- Turns a fast clockwork arbor's rotation into the short stroke that works a pair of bellows.
- Datum: the arbor's axis, at the top face of the plate it comes through.
- The arbor is 1.16 mm in diameter and ends at +3.1. From +1.1 upward it has a flat, 0.4 mm from the axis.
- A flat link runs on a 1.0 mm pin, 0.8 mm off the axis on the side away from the flat. The link's underside is at +5.65, and the pin's shank reaches down to +3.5.
- Torque up to 1.9 mN m, at 370 to 570 rpm.
- It must come off upward with a screwdriver, so that the plate can be lifted.
- 36 a year.

With a throw of only 0.8 mm, the holes for arbor and pin overlap in plan: their radii add up to 1.1 mm. I therefore stack them in one turned brass drum. The arbor's 1.2 mm bore is blind and its floor rests on the arbor's end at +3.1. The pin's 1.05 mm hole comes down from the top to +3.5, which leaves 0.4 mm of metal between them.

A press fit would not come off, so an M1.6 set screw bears on the flat. Its hole is at +2.1, opposite the pin. The drum is 4.8 mm across, which gives the thread 1.8 mm of wall, and a 2 mm screw standing on the flat ends flush with the outside.

The drum runs from +0.2, clear of the plate, to +5.6. Its flat top lies 0.05 mm under the link and keeps it level.

The model, in build123d:

```python
"""Crank. The arbor's axis is the z axis, and the plate's top face, the brief's datum, lies at z = 31.0; the pin is toward +x."""

from math import dist
from build123d import *

SCREW = 1.6
BUSH_BORE = 1.2
CRANK_D = 4.8
CRANK_R = 0.8
CRANK_Z = 31.2
CRANK_SCREW_Z = 33.1
CRANK_ARBOR_TOP = 34.1
CRANK_PIN_Z = 34.5
LINK_Z = 36.65
X = Vector(1, 0, 0)
Z = Vector(0, 0, 1)


def outline(plane, *points, corner=0):
    """A closed outline; a third value on a point is the radius of the arc that leads to it."""
    with BuildSketch(plane) as sketch:
        with BuildLine():
            for a, b in zip(points, points[1:] + points[:1]):
                if len(b) > 2:
                    RadiusArc(a[:2], b[:2], b[2])
                elif dist(a[:2], b) > 1e-6:
                    Line(a[:2], b)
        make_face()
        if corner:
            fillet(sketch.vertices(), corner)
    return sketch.sketch


def stepped(start, *steps, bore=0, lead=0.1):
    """Half section of a turned piece along z; steps are (diameter, where it ends), and outer edges get a lead-in."""
    points, z = [(bore / 2, start)], start
    widths = [bore, *(d for d, _ in steps), bore]
    for before, (d, end), after in zip(widths, steps, widths[2:]):
        c = min(lead, (end - z) / 3)
        points += [(d / 2 - c, z), (d / 2, z + c)] if d - before > 4 * c else [(d / 2, z)]
        points += [(d / 2, end - c), (d / 2 - c, end)] if d - after > 4 * c else [(d / 2, end)]
        z = end
    return outline(Plane.XZ, *points, (bore / 2, z))


def peg(d, at, along, length, mode=Mode.ADD):
    add(Solid.make_cylinder(d / 2, length, Plane(at, z_dir=along)), mode=mode)


def bore(d, at, along, depth):
    peg(d, at, along, depth, Mode.SUBTRACT)


def holes(d, points, top, depth):
    for x, y, *_ in points:
        bore(d, (x, y, top), -Z, depth)


top = LINK_Z - 0.05
with BuildPart() as p:
    revolve(stepped(CRANK_Z, (CRANK_D, top)), Axis.Z)
    holes(BUSH_BORE, [(0, 0)], CRANK_ARBOR_TOP, 3)
    holes(1.05, [(CRANK_R, 0)], top, top - CRANK_PIN_Z)
    bore(SCREW, (0, 0, CRANK_SCREW_Z), -X, 3)

result = p.part
```
